A terminal's clamping cage is raised and lowered by one screw, which pushes on a copper bar and stays captive in a plastic tower. Heights are measured from the bar's upper face, along the screw's axis.

- The tip stands on the bar at 0.
- The cage has an M3 × 0.5 thread. Its threaded roof reaches up to 2.45 mm when open and 6.45 mm when closed.
- The tower has a 3.3 mm bore up to 8.0 mm, then a 4.5 mm bore. The step takes a screwdriver's push of 50 N.
- Flexible nibs 4 mm apart stand from 10.2 mm upward. The head must snap past them on assembly and stay below them in use.
- Tightening torque is 0.5 N·m with a flat blade.
- Cabinet air, no outdoor exposure.
- Each transformer has seven; 140,000 are needed a year.

The step at 8 mm sets the length under the head, so the tip meets the bar just as the head meets its seat. Thread runs 7.25 mm up from the tip, past the 6.45 mm that the closed cage reaches.

The head is 4.3 mm across. It clears the 4.5 mm bore and catches the nibs by 0.15 mm a side. At 2 mm high its top lies at 10 mm, 0.2 mm below them. The slot is 0.7 mm wide and 1 mm deep.

Tightening twists the thread's 2.39 mm core to 16 × 500 / (π × 2.39³) = 187 MPa. That is about the shear yield of a class 4.8 screw, so 23MnB4 is hardened to class 8.8. A 0.4 mm chamfer leads the tip into the cage and leaves a 2.2 mm face, which presses on the copper with about 220 MPa.

Heading and thread rolling suit 140,000 a year and waste little material. Zinc protects the steel in cabinet air.

The model, in build123d:

```python
"""Terminal screw."""

from build123d import *

UP = (Align.CENTER, Align.CENTER, Align.MIN)
DOWN = (Align.CENTER, Align.CENTER, Align.MAX)
SCREW_D = 3
SCREW_L = 8
SCREW_POINT = 0.4
HEAD_D = 4.3
HEAD_H = 2
SLOT_W = 0.7
SLOT_H = 1

with BuildPart() as screw:
    Cylinder(SCREW_D / 2, SCREW_L, align=UP)
    chamfer(screw.edges().sort_by(Axis.Z)[0], SCREW_POINT)
    with Locations((0, 0, SCREW_L)):
        Cylinder(HEAD_D / 2, HEAD_H, align=UP)
    with Locations((0, 0, SCREW_L + HEAD_H)):
        Box(HEAD_D, SLOT_W, SLOT_H, align=DOWN, mode=Mode.SUBTRACT)

result = screw.part
```
